Design the conductor for phase L1 of a busway end section: rated 630 A like the run that it ends, though only the 250 A taken off part-way flows in it. Datum: x from the section's closed end, y from its mid-plane, z from the conductor's axis; mm.

- Joint: a bare blade 4 x 50.8 at y = -16, from x = 758 to 806, pushed in between splice plates.
- Stack: the conductor lies at y = -4.9, in 5.9 of room including 0.95 of insulation on each face. It may start at x = 40. The stack is clamped up to x = 671.
- Outlet: at y = -17 from x = 270 to 438. Jaws 3 to 3.5 open at rest grip a contact 4 thick and 30 long, about x = 326.5, from z = 3 to 19.
- A fixed guard stands over the jaws' place. Its foot, 31.2 long, comes down to z = 22.8 and must keep the conductor from sliding.
- The neutral, next to it, leaves the stack at x = 241 and is back at 467.
- Loss: at most 40 W, reckoned with the rated 630 A over the whole length. Quantity: 2,000 a year.

I carry the blade's 4 x 50.8 section right through. With rounded edges it is 201 mm², so 630² x 0.021 x 0.78 / 201 = 32 W. Aluminium would lose about 52 W, over the limit. Both figures are for the rating; in service the copper carries at most 250 A over the 0.49 m from joint to outlet, and loses 250² x 0.021 x 0.49 / 201 = 3 W. The bar is copper, cranked, coined and notched on a press, then tinned.

It leaves the stack at 30°, starting at x = 243, just after the neutral has moved away. At 20° it would start at 231 and run into the neutral. Beyond the clamped length, it fans out at 35° to the blade. Bends have a middle radius of 16, four times the thickness.

At the outlet, a notch 32 long and 3 deep takes the guard's foot with 0.4 of play at each end. Below it, both faces are coined to a nose 2 thick, which enters jaws 3 open and spreads them to 4 within 3 of height. 187 mm² remains there.

The blade's tip has 0.8 bevels to lead it between the splice plates, and both its faces are knurled.

CAD program (FreeCAD, mm):

```python
"""L1 bar."""

import math

import FreeCAD as App
import Part
from FreeCAD import Vector

POLES = N, L1, L2, L3, PE = -2, -1, 0, 1, 2  # places in the stack, from near to far
BAR_H = 50.8  # 2 inch flat
LIVE_T = 4
BAR_T = {pole: LIVE_T / 2 if pole == PE else LIVE_T for pole in POLES}
EDGE_LAND = 1  # flat between the two rounds of an edge
BAR_START = 40
BAR_END = 806
BLADE = 48
BLADE_GAP = 13
BLADE_BEVEL = {pole: BAR_T[pole] / 5 for pole in POLES}  # leads the blade in between the joint pack's splice plates
CRANK_R = {pole: 4 * BAR_T[pole] for pole in POLES}
FAN_ANGLE = 35
FAN_X = {N: 743, L1: 740, L3: 740, PE: 735}
TAP_X = 354
TAP_PITCH = 17
SPREAD = 180  # length over which the bars stand apart at the tap
SPREAD_ANGLE = {N: 45, L1: 30, L2: 5, L3: 30, PE: 45}
PIT_D = 1.2
PIT_DEPTH = 0.4
PIT_PITCH = 3.5
PIT_COLUMNS, PIT_ROWS = 13, 14
MICA = 0.3  # tape of 0.15, half-lapped, as wound
SLEEVE = 0.65  # as shrunk onto the taped bar, from a tube of 45 x 0.5
INSULATION = MICA + SLEEVE
COPPER_Y = {pole: (sum(BAR_T[p] for p in POLES if p < pole) - sum(BAR_T[p] for p in POLES if p > pole)) / 2 for pole in POLES}
STACK_Y = {pole: COPPER_Y[pole] + pole * 2 * INSULATION for pole in POLES}
BLADE_Y = {pole: COPPER_Y[pole] + pole * BLADE_GAP for pole in POLES}
TAP_Y = {pole: pole * TAP_PITCH - (LIVE_T - BAR_T[pole]) / 2 for pole in POLES}
CONTACT_L = 30
CONTACT_NOSE = 2  # enters jaws that stand 3 to 3.5 open at rest
CONTACT_BEVEL = 3  # height of the lead-in
NOTCH_DEPTH = 3
NOTCH_R = 1
NOTCH_L = CONTACT_L + 2 * NOTCH_R
NOTCH_Z = BAR_H / 2 - NOTCH_DEPTH
ROW_X = 27.5
WINDOWS = {pole: (-ROW_X if pole % 2 else ROW_X, pole * TAP_PITCH) for pole in POLES}
UP = Vector(0, 0, 1)


def rounded_rectangle(width, height, radius):
    """An upright face in the XZ plane, centred on the origin."""
    x, z = width / 2 - radius, height / 2 - radius
    arcs = []
    for quarter, (cx, cz) in enumerate([(x, z), (-x, z), (-x, -z), (x, -z)]):
        angles = [(quarter + part) * math.pi / 2 for part in (0, 0.5, 1)]
        arcs.append(Part.Arc(*[Vector(cx + radius * math.cos(a), 0, cz + radius * math.sin(a)) for a in angles]))
    edges = []
    for arc, following in zip(arcs, arcs[1:] + arcs[:1]):
        edges += [arc.toShape(), Part.LineSegment(arc.EndPoint, following.StartPoint).toShape()]
    return Part.Face(Part.Wire(edges))


def bar_corners(pole):
    """Corners of a bar's middle line: in the stack, spread at the tap, in the stack, fanned at the joint."""
    stack, tap, blade = STACK_Y[pole], TAP_Y[pole], BLADE_Y[pole]
    tap_run = abs(tap - stack) / math.tan(math.radians(SPREAD_ANGLE[pole]))
    fan_run = abs(blade - stack) / math.tan(math.radians(FAN_ANGLE))
    left, right = TAP_X - SPREAD / 2, TAP_X + SPREAD / 2
    spread = [(left - tap_run, stack), (left, tap), (right, tap), (right + tap_run, stack)]
    fan = [(FAN_X[pole] - fan_run, stack), (FAN_X[pole], blade)] if pole in FAN_X else []
    return [Vector(x, y, 0) for x, y in [(BAR_START, stack), *spread, *fan, (BAR_END, blade)]]


def bar_body(pole):
    """The bar's section, carried along its middle line: extruded on the straights, revolved round the cranks."""
    corners = bar_corners(pole)
    radius = CRANK_R[pole]
    at = corners[0]
    section = rounded_rectangle(BAR_T[pole], BAR_H, (BAR_T[pole] - EDGE_LAND) / 2)
    section = section.rotated(Vector(0, 0, 0), UP, 90).translated(at)
    pieces = []
    for before, corner, after in zip(corners, corners[1:], corners[2:]):
        way_in = (corner - before).normalize()
        way_out = (after - corner).normalize()
        turn = math.atan2(way_in.cross(way_out).z, way_in.dot(way_out))
        reach = radius * math.tan(abs(turn) / 2)

        crank_start = corner - way_in * reach
        pieces.append(section.extrude(crank_start - at))
        section = section.translated(crank_start - at)

        centre = crank_start + Vector(-way_in.y, way_in.x, 0) * math.copysign(radius, turn)
        pieces.append(section.revolve(centre, UP, math.degrees(turn)))
        section = section.rotated(centre, UP, math.degrees(turn))
        at = corner + way_out * reach
    pieces.append(section.extrude(corners[-1] - at))
    return pieces[0].multiFuse(pieces[1:]).removeSplitter()


def knurled_bar(pole):
    """A bar with both faces of its blade bevelled at the tip and knurled."""
    bevel = BLADE_BEVEL[pole]
    cuts = []
    for side in (-1, 1):
        y = BLADE_Y[pole] + side * BAR_T[pole] / 2
        corners = [(bevel, 0), (0, bevel), (-bevel, 0), (0, -bevel), (bevel, 0)]
        diamond = Part.makePolygon([Vector(BAR_END + dx, y + dy, -BAR_H) for dx, dy in corners])
        cuts.append(Part.Face(diamond).extrude(Vector(0, 0, 2 * BAR_H)))
        for column in range(PIT_COLUMNS):
            for row in range(PIT_ROWS):
                x = BAR_END - BLADE / 2 + (column - (PIT_COLUMNS - 1) / 2) * PIT_PITCH
                z = (row - (PIT_ROWS - 1) / 2) * PIT_PITCH
                cuts.append(Part.makeCone(PIT_D / 2, 0, PIT_DEPTH, Vector(x, y, z), Vector(0, -side, 0)))
    return bar_body(pole).cut(cuts)


def coined_bar(pole):
    """A live bar also gets a vee in both faces along the floor of its notch, which leaves a nose that opens the jaw."""
    bar = knurled_bar(pole)
    if pole != PE:
        x = TAP_X + WINDOWS[pole][0] - CONTACT_L / 2
        for side in (-1, 1):
            nose = Vector(x, TAP_Y[pole] + side * CONTACT_NOSE / 2, NOTCH_Z)
            low = Vector(x, TAP_Y[pole] + side * LIVE_T / 2, NOTCH_Z - CONTACT_BEVEL)
            high = Vector(x, TAP_Y[pole] + side * LIVE_T / 2, NOTCH_Z + CONTACT_BEVEL)
            vee = Part.Face(Part.makePolygon([nose, low, high, nose]))
            bar = bar.cut(vee.extrude(Vector(CONTACT_L, 0, 0)))
    return bar


def notch():
    """The cut in a bar's upper edge, about the middle of its window."""
    face = rounded_rectangle(NOTCH_L, BAR_H, NOTCH_R)
    face = face.translated(Vector(0, -TAP_PITCH / 2, NOTCH_Z + BAR_H / 2))
    return face.extrude(Vector(0, TAP_PITCH, 0))


pole = L1

window_x, window_y = WINDOWS[pole]
result = coined_bar(pole).cut(notch().translated(Vector(TAP_X + window_x, window_y, 0)))
Part.show(result)
```
